Each battery of a cave rover lies in a sealed box in an open bay under the hull; this part closes the box's front and the bay ahead of it. Datum: the box's mouth, y forward, x outward from the rover's middle, z from mid-height.

- Mouth: x = 10.5 to 70, 59 mm high, with screw holes for 2.9 mm tapping screws at x = 13.5 and 73, z = ±20.
- Foam gasket: x = 16 to 70, 5 mm thick, to be squeezed to 3.4.
- Pack: 0.8 kg, x = 23.5 to 67.5, 52 mm high, front end 21.5 mm inside the mouth, to be kept from sliding forward in 10 g knocks.
- Axle housing: side face at x = 57, from y = 82 onward, M4 thread at y = 89.5, z = 0.
- Panel socket, 21 mm thread and 28 mm flange; relief vent, 12 mm thread and 15 mm hexagon, opening at 0.1 bar.

Outside are dripping water and grit. Four a year.

Lid, pack stop and bay cover can be one piece if it is printed, and four a year pay for no mould. I sinter it in PA12 and seal the pores.

The lid is 4 mm thick. Its inboard ledge and two outboard ears stand 3.4 mm further back and land on the mouth, so the screws can't overcrush the foam. All four screws lie outside the gasket and make no leak path. At 0.1 bar the box pushes with only about 32 N.

Two fins, 24 x 3 mm, reach in to 0.5 mm from the pack. A 10 g knock puts about 80 N on them, or 0.6 MPa.

Forward, a shallow tray with 2.5 mm walls closes the bay and laps over the housing. A 9 mm boss takes the M4 screw's clamp there, but only at 0.5 Nm with thread locker: that is about 600 N on 48 mm², or 13 MPa. The 2 Nm usual for M4 would put 52 MPa on it and crush the PA12. Socket and vent sit 25.7 mm apart, which keeps flange and hexagon 3 mm clear of each other.

The part in CadQuery (millimetres):

```python
"""Battery cap. Four screws along the box, all outside the gasket, draw its ledge and ears onto the mouth; the foam then stands at two thirds of its thickness.

Here y runs to the rear from the front axle, and the box's mouth lies at y = 127. Box and cap together are the drawer."""

import cadquery as cq

CLEAR = {2: 2.4, 2.5: 2.9, 3: 3.4, 4: 4.5, 5: 5.5, 6: 6.6}
HOUSING_HALF = 57
HOUSING_TOP = 27
BELLY = -33
BAY_H = HOUSING_TOP - BELLY
CASE_IN, CASE_OUT, CASE_WALL, CASE_PLAY, CASE_MID, CASE_L = 10.5, 70, 2.5, 0.5, 207.5, 350
CASE_BOX = (127, 321)
CASE_CORNER = 1.5
PACK = (44, 170, 52)
CAP_T = 4
CAP_LEDGE = 5.5
CAP_FIN = (24, 3, 22.5)
CAP_SCREWS = (3, 20)
CAP_EAR = 7
PACK_SOCKET_X, RELIEF_VENT = 35.5, (56, 15.5, 12)  # x, z, thread
PACK_SOCKET = (21, 28, 3, 12, 10)
RAIL_H = 9
RAIL_PITCH = 340
GASKET_SET = 3.4

CASE_H = BAY_H - 2 * CASE_PLAY
ROOM_OUT = CASE_OUT - CASE_WALL
ROOM_H = CASE_H - 2 * CASE_WALL
PACK_END = CASE_BOX[1] - CASE_WALL
CAP_BACK = CASE_BOX[0] - GASKET_SET
CAP_FRONT = CAP_BACK - CAP_T
CAP_FACE = cq.Workplane("XZ", origin=(0, CAP_FRONT, 0))  # both look forward
CASE_MOUTH = cq.Workplane("XZ", origin=(0, CASE_BOX[0], 0))
CAP_SCREWS_AT = [(x, s * CAP_SCREWS[1]) for x in (CASE_IN + CAP_SCREWS[0], CASE_OUT + CAP_SCREWS[0]) for s in (-1, 1)]


def case_outline():
    """Round on the inboard side, which leads the drawer into its bay; at the joint, two ears stand out of the face."""
    half, r, x, z = CASE_H / 2, CAP_EAR / 2, CASE_OUT + CAP_SCREWS[0], CAP_SCREWS[1]
    ear = [(CASE_OUT, z - r), (x + r, z - r), (x + r, z + r), (CASE_OUT, z + r)]
    side = [*ear, (CASE_OUT, half), (CASE_IN, half)]
    corners = side + [(a, -b) for a, b in side[::-1]]
    return (
        cq.Sketch()
        .polygon(corners + corners[:1])
        .vertices("<X")
        .fillet(CASE_CORNER + CASE_WALL)
        .reset()
        .vertices(">X")
        .fillet(r - 0.5)
        .reset()
    )


def drawer_face(root, side):
    """A shallow tray from the box to one end of the drawer: it closes the bay, laps over a housing and takes the M4 screw."""
    end = CASE_MID + side * CASE_L / 2
    depth = CASE_OUT - HOUSING_HALF
    middle = (root + end) / 2
    room = (
        cq.Workplane(origin=(HOUSING_HALF, middle - side * CASE_WALL / 2, 0))
        .box(ROOM_OUT - HOUSING_HALF, abs(end - root) - CASE_WALL, ROOM_H, centered=(False, True, True))
    )
    rail = cq.Workplane("YZ", origin=(CASE_OUT, CASE_MID + side * RAIL_PITCH / 2, 0))
    return (
        cq.Workplane(origin=(HOUSING_HALF, middle, 0))
        .box(depth, abs(end - root), CASE_H, centered=(False, True, True))
        .cut(room)
        .union(rail.circle(RAIL_H / 2).extrude(-depth))
        .copyWorkplane(rail)
        .hole(CLEAR[4], depth)
    )


wide, thick, high = CAP_FIN
fins = (
    cq.Workplane("XZ", origin=(0, CAP_BACK, 0))
    .pushPoints([(PACK_SOCKET_X, s * high) for s in (-1, 1)])
    .rect(wide, thick)
    .extrude(CAP_BACK - PACK_END + PACK[1] + CASE_PLAY)
    .edges("|Y")
    .fillet(1)
)

cap = (
    CAP_FACE.placeSketch(case_outline())
    .extrude(CAP_FRONT - CASE_BOX[0])
    .copyWorkplane(CASE_MOUTH)
    .moveTo((CASE_IN + CAP_LEDGE + CASE_OUT) / 2, 0)
    .rect(CASE_OUT - CASE_IN - CAP_LEDGE, CASE_H)
    .cutBlind(GASKET_SET)
    .union(fins)
    .union(drawer_face(CAP_FRONT, -1))
    .copyWorkplane(CAP_FACE)
    .pushPoints(CAP_SCREWS_AT)
    .hole(3.2, CASE_BOX[0] - CAP_FRONT)
    .copyWorkplane(CAP_FACE)
    .pushPoints([(PACK_SOCKET_X, 0)])
    .hole(PACK_SOCKET[0] + 0.4, CAP_T)
    .copyWorkplane(CAP_FACE)
    .pushPoints([RELIEF_VENT[:2]])
    .hole(RELIEF_VENT[2] + 0.4, CAP_T)
)

result = cap
```
